Design the fixed housing of a small direct-drive motor that steadies a camera. Two go in each product, so 2,000 are needed a year. Heights run from the rotor's outer face.

- Bearings: two, 10 x 19 x 5 mm, occupying 4.6 to 9.6 and 12.6 to 17.6 mm.
- Stator: 22 mm bore, core from 5.7 to 12.7 mm, to be bonded on.
- Rotor: its inner face is at 4.2 mm; its magnet ring, 41 mm in diameter, ends at 14.3 mm. Neither may rub.
- The supporting arm has a round seat of 41.6 mm with its floor at 18.5 mm. Four M3 screws come through that floor at 11 mm by 7 mm either side of the axis.
- Three motor wires leave through the floor 14 mm from the axis, in a sleeve of 4.5 mm diameter.
- The camera puts 2 N m across the bearings, 3 N m at worst. Dry, dusty air.

Bearing seats, stator tube and mounting flange must share one axis, so this is a turned piece, in 6061-T6 for low mass.

The seats are 18.99 mm for a light press. A 3 mm web between them, bored to 17 mm, locates both outer rings and keeps the bearing centres 8 mm apart. At 3 N m each bearing carries about 3 / 0.008 = 375 N from the moment alone.

The tube is 21.96 mm outside, which leaves 0.04 mm for adhesive in the stator and a wall of about 1.5 mm. A 0.5 mm step at 12.7 mm sets the stator's height. The tube starts at 4.8 mm, 0.6 mm clear of the rotor's face.

The flange is 41.5 mm across, so it centres in the arm's seat. It begins 0.5 mm behind the magnet ring and is 3.7 mm thick, enough for seven turns of M3 thread. The 4.5 mm wire hole just clears the tube.

The part in FreeCAD (millimetres):

```python
"""Motor carrier."""

import FreeCAD as App
import Part
from FreeCAD import Vector

PRESS = 0.01               # a bearing's seat under its size
MOTOR_BEARING = (10, 19, 5)     # 6800ZZ
BEARING_Z = (4.6, 12.6)
STATOR_BORE = 22
STATOR_FROM = 5.7
CARRIER_FROM = 4.8
MOTOR_HOLES = (11, 7)
LEAD_R = 14
LEAD_HOLE = 4.5
SMALL_MOTOR = dict(d=41, yoke=1, stator=35.4, core=7, flange=14.8, back=18.5, flange_d=41.5)
MOTOR_PATTERN = [(sx * MOTOR_HOLES[0], sy * MOTOR_HOLES[1]) for sx in (1, -1) for sy in (1, -1)]


def bored(d, depth, top):
    return Part.makeCylinder(d / 2, depth, top - Vector(0, 0, depth))


def turned(profile):
    """Revolves a list of (radius, z) about z."""
    points = [Vector(r, 0, z) for r, z in profile]
    face = Part.Face(Part.makePolygon(points + points[:1]))
    return face.revolve(Vector(0, 0, 0), Vector(0, 0, 1), 360)


def carrier_profile(motor):
    seat, tube, r = (MOTOR_BEARING[1] - PRESS) / 2, STATOR_BORE / 2 - 0.02, motor["flange_d"] / 2
    shoulder, web = STATOR_FROM + motor["core"], (BEARING_Z[0] + MOTOR_BEARING[2], BEARING_Z[1])
    return [(seat + 0.3, CARRIER_FROM), (tube - 0.3, CARRIER_FROM), (tube, CARRIER_FROM + 0.3), (tube, shoulder), (tube + 0.5, shoulder), (tube + 0.5, motor["flange"]),
            (r - 0.3, motor["flange"]), (r, motor["flange"] + 0.3), (r, motor["back"] - 0.5), (r - 0.5, motor["back"]), (seat + 0.4, motor["back"]), (seat, motor["back"] - 0.4),
            (seat, web[1]), (seat - 1, web[1]), (seat - 1, web[0]), (seat, web[0]), (seat, CARRIER_FROM + 0.3)]


flange, back = SMALL_MOTOR["flange"], SMALL_MOTOR["back"]
carrier = turned(carrier_profile(SMALL_MOTOR))
holes = [bored(3, back - flange, Vector(x, y, back)) for x, y in MOTOR_PATTERN]
holes.append(bored(LEAD_HOLE, back - flange, Vector(LEAD_R, 0, back)))
carrier = carrier.cut(holes)

result = carrier
Part.show(result)
```
